This shaft carries one overhung wheel of a small balancing robot and turns it at up to 366 rpm, with 440 N mm when blocked and 50 N across it at z = 23.6, where z = 0 is the gearbox face. An oil-filled bush of 6.00 mm bore supports it from z = -4.7 to 5.3 in a sleeve that ends at 6.0; inside, a gear with a 5.0 mm bore sits from -10 to -5 with a 0.2 mm shim between it and the bush, and another gear passes at -10.9. Outside, a 0.7 mm clip for a 5 mm groove runs against the sleeve, and a coupling with a 6.00 mm bore covers z = 7.5 to 21 and grips with two M3 screws at z = 13.5, a quarter turn apart. Yearly need: 6,000.

Bending is worst at the clip groove, where 5 mm of diameter is left: 50 × 17.5 / 12.3 = 71 MPa, with 18 MPa of torsion at the blocked torque. C45 takes this, and it can be hardened where the shaft runs in the bush.

The shaft is turned from bright bar. The journal is hardened and ground to 5.97 mm, which leaves 0.03 mm of play. The gear's seat is knurled to 5.02 mm, so only the crests grip. The 5.97 mm shoulder at z = -5 stops the gear.

The groove starts at z = 6.05 and is 0.75 mm wide. With the shim, it leaves about 0.2 mm of end play. A flat 12 mm long, 2.5 mm from the axis, gives one of the coupling's screws a face to push on, while the other bears on the round, so torque doesn't rest on friction alone.

CAD program (FreeCAD, mm):

```python
"""Output shaft. z = 0 at the gearbox face; the flat looks to +x, and the gear's seat is knurled."""

import FreeCAD as App
import Part
from FreeCAD import Vector

SLEEVE_OUT = 6
SHAFT_D, SHAFT_PLAY, SHAFT_OUT, FLAT_L, FLAT_AF = 6, 0.03, 21, 12, 5.5  # 6 mm D-shaft, 5.5 over the flat
KNURL_D, KNURL_TIGHT = 5, 0.02  # a gear's seat is turned under its bore and knurled up: only the crests grip, and they bed in
GROOVE_D, GROOVE_W, GROOVE_Z = 5, 0.75, SLEEVE_OUT + 0.05  # for a DIN 6799 5 clip
LEAD_IN = 0.3
OUTPUT_Z, OUTPUT_W = -10, 5


def turned(*points):
    """Returns the solid that a half section of (radius, z) sweeps about Z."""
    section = [Vector(x, 0, z) for x, z in points]
    face = Part.Face(Part.makePolygon(section + section[:1]))
    return face.revolve(Vector(0, 0, 0), Vector(0, 0, 1), 360)


r, seat, shoulder = (SHAFT_D - SHAFT_PLAY) / 2, (KNURL_D + KNURL_TIGHT) / 2, OUTPUT_Z + OUTPUT_W
shaft = turned((0, OUTPUT_Z), (seat - LEAD_IN, OUTPUT_Z), (seat, OUTPUT_Z + LEAD_IN), (seat, shoulder), (r, shoulder),
               (r, GROOVE_Z), (GROOVE_D / 2, GROOVE_Z), (GROOVE_D / 2, GROOVE_Z + GROOVE_W), (r, GROOVE_Z + GROOVE_W),
               (r, SHAFT_OUT - LEAD_IN), (r - LEAD_IN, SHAFT_OUT), (0, SHAFT_OUT))
shaft = shaft.cut(Part.makeBox(1, SHAFT_D, FLAT_L, Vector(FLAT_AF - SHAFT_D / 2, -SHAFT_D / 2, SHAFT_OUT - FLAT_L)))

result = shaft
Part.show(result)
```
